A moulded control console juts from the front wall of a 34 kg instrument and is open below; this part closes it. One of two carriers lifts there, with about 170 N on the front edge 120 mm from the wall, which pulls about 125 N on each of two M4 screws in the wall, 120 mm either side of the centre and 68 mm above the bench; the console's own two screws, 149.5 mm up the same wall, take the other end of that couple. The console's two screw bosses take 3.5 mm tapping screws and end 56.5 mm up, 109 mm out and 215 mm either side, and its front rim ends at 55 mm; inside, it is 464 mm wide and 118 mm deep. Exhaust air enters the console through 81 cm² of wall slots and must leave downward. A USB lead passes through a grommet for a 16 mm hole, 15 mm out at the centre. Hands, spills and ethanol touch the underside. The quantity is 600 a year.

Fingers press on this floor when the instrument is carried, so it is steel rather than another moulding: 1.5 mm DC01, laser-cut, bent once and powder-coated. That thickness fills the step from the bosses at 56.5 mm to the rim at 55 mm, and the underside comes out flush.

- The plate is 460 mm wide and 117 mm deep, which leaves 2 mm at each side of the console and 1 mm at the front.
- A flange 21 mm high turns up against the wall and takes the two wall screws. The bend also stiffens the rear edge.
- There are 26 slots of 7 x 64 mm, 26 x 437 mm² = 114 cm², so the floor throttles the air less than the 81 cm² it comes through. A 12 mm test finger cannot enter them.
- The slots stop 20 mm short of the front edge, where the hand bears and the console screws sit.
- The edges that a hand meets are deburred before coating.

CAD program (CadQuery, mm):

```python
"""Console floor. The origin is on the bench, under the middle of the chassis; the wall's outer face is at x = 233."""

import cadquery as cq

HALF_L, HALF_W = 233, 235  # to the outside of the end walls; to the corners
THIN = 1.5
M4_CLEAR = 4.5
SIDES = (-1, 1)


def pair(a, b):
    return [(-a, b), (a, b)]


NOSE_X = 354
FLOOR_Z = 56.5
FLOOR_SCREWS = pair(120, 68)
CONSOLE_SCREWS = [(342, -215), (342, 215)]
FLOOR_X, FLOOR_W = NOSE_X - 4, HALF_W - 5
FLOOR_SLOT = (64, 7)
FLOOR_SLOTS = [(298, s * (60 + 12 * k)) for s in SIDES for k in range(13)]
FLOOR_GROMMET = (248, 0)
FLOOR_GROMMET_D = 16

at_floor = cq.Workplane("XY", origin=(0, 0, FLOOR_Z))
at_wall = cq.Workplane("YZ", origin=(HALF_L, 0, 0))

# Sheet bent with an inside radius of its thickness
inside, bottom = HALF_L + THIN, FLOOR_Z - THIN
bend_x, bend_z = inside + THIN, FLOOR_Z + THIN
plate = (
    cq.Workplane("XZ")
    .moveTo(HALF_L, 76)
    .lineTo(HALF_L, bend_z)
    .tangentArcPoint((bend_x, bottom), relative=False)
    .lineTo(FLOOR_X, bottom)
    .lineTo(FLOOR_X, FLOOR_Z)
    .lineTo(bend_x, FLOOR_Z)
    .tangentArcPoint((inside, bend_z), relative=False)
    .lineTo(inside, 76)
    .close()
    .extrude(FLOOR_W, both=True)
)

plate = (
    plate.copyWorkplane(at_floor)
    .pushPoints(FLOOR_SLOTS)
    .slot2D(*FLOOR_SLOT)
    .cutBlind(-THIN)  # exhaust
    .copyWorkplane(at_floor)
    .pushPoints([FLOOR_GROMMET])
    .circle(FLOOR_GROMMET_D / 2)
    .cutBlind(-THIN)
    .copyWorkplane(at_floor)
    .pushPoints(CONSOLE_SCREWS)
    .circle(M4_CLEAR / 2)
    .cutBlind(-THIN)
    .copyWorkplane(at_wall)
    .pushPoints(FLOOR_SCREWS)
    .circle(M4_CLEAR / 2)
    .cutBlind(THIN)
)

result = plate
```
